This plate closes the back of a push-button's guide tube. It backs the return spring and steadies the button's stem.

- Datum: the tube's rear face, on the button's axis.
- Tube: 39.6 mm outside, 36.2 bore. A screw boss for 3.5 mm screws stands at 27 mm on each side, level with the tube's face.
- Spring: 12 mm outside, 10.2 inside. It presses on the plate with 6 N at rest and 10 N with the button in.
- Stem: cross-shaped, tapering from 7.1 mm over its corners at the datum to 6.9 at its tip, 8 mm behind it. It moves 6 mm further back when pressed, and must not cock.
- Button's rim: 35.5 mm outside, 31 inside, 6.5 mm in front of the datum at rest. Nothing else stops the button, so a hard push lands the rim on the plate.
- Place: under water, inside a pool robot's cover, out of the sun.
- Number: 20,000 a year.

Spring force is only 10 N, but the plate also stops the button. I take a hard thumb push as 100 N, or 50 N on each screw. Each half of the rim presses on average 10.6 mm from the axis, so the plate's middle bends with 50 x (27 - 10.6) = 820 N mm. Less the bore it is 36 mm wide there: 36 x 2.5² / 6 = 37.5 mm³, which gives 22 MPa. ABS yields at about 40, so a flat plate 2.5 mm thick will do. It is shaded, so ABS serves and costs less than a sun-proof grade.

The outline is a rounded diamond, about 72 x 43 mm. It covers the whole tube mouth and runs out to the two 3.8 mm screw holes without spare material at the corners.

A hole through 2.5 mm would let the stem tilt. I extend it into a bush 10 mm long, 3 mm forward and 7 mm back. The bore is 7.3 mm at the rear and opens slightly forward, for draft and to lead the stem in.

The forward part of the bush is 9.8 mm across and fits inside the spring's 10.2 mm, so it also centres the spring. Both sides draw straight, and one pin in the mould forms the bore.

CAD program (CadQuery, mm):

```python
"""Button plate."""

import math
import cadquery as cq

SIDES = (1, -1)
WALL = 2.5
CLEAR = 3.8
GUIDE_END = 162
PLATE_SCREW_X = 27


def lean(height, angle):
    return abs(height) * math.tan(math.radians(angle))


STEM_R, STEM_END = 3.65, 154  # the bore's radius at its rear end; the station of the stem's tip, on the same scale as GUIDE_END

bush = STEM_END + 1 - GUIDE_END

bosses = (
    cq.Workplane("XZ")
    .polyline([
        (0, bush),
        (11.4 / 2 - lean(bush + WALL, 1), bush),
        (11.4 / 2, -WALL),
        (9.8 / 2, 0),
        (9.8 / 2 - lean(3, 1), 3),
        (0, 3),
    ])
    .close()
    .revolve(360, (0, 0, 0), (0, 1, 0))
)

bore = (
    cq.Workplane("XZ")
    .polyline([(0, bush), (STEM_R, bush), (STEM_R + lean(3 - bush, 0.6), 3), (0, 3)])
    .close()
    .revolve(360, (0, 0, 0), (0, 1, 0))
)

result = (
    cq.Workplane("XY")
    .polyline([(0, -24), (41, 0), (0, 24), (-41, 0)])
    .close()
    .extrude(-WALL)
    .edges("|Z and (<Y or >Y)")
    .fillet(15)
    .edges("|Z and (<X or >X)")
    .fillet(5)
    .union(bosses)
    .cut(bore)
    .pushPoints([(s * PLATE_SCREW_X, 0) for s in SIDES])
    .hole(CLEAR)
)
```
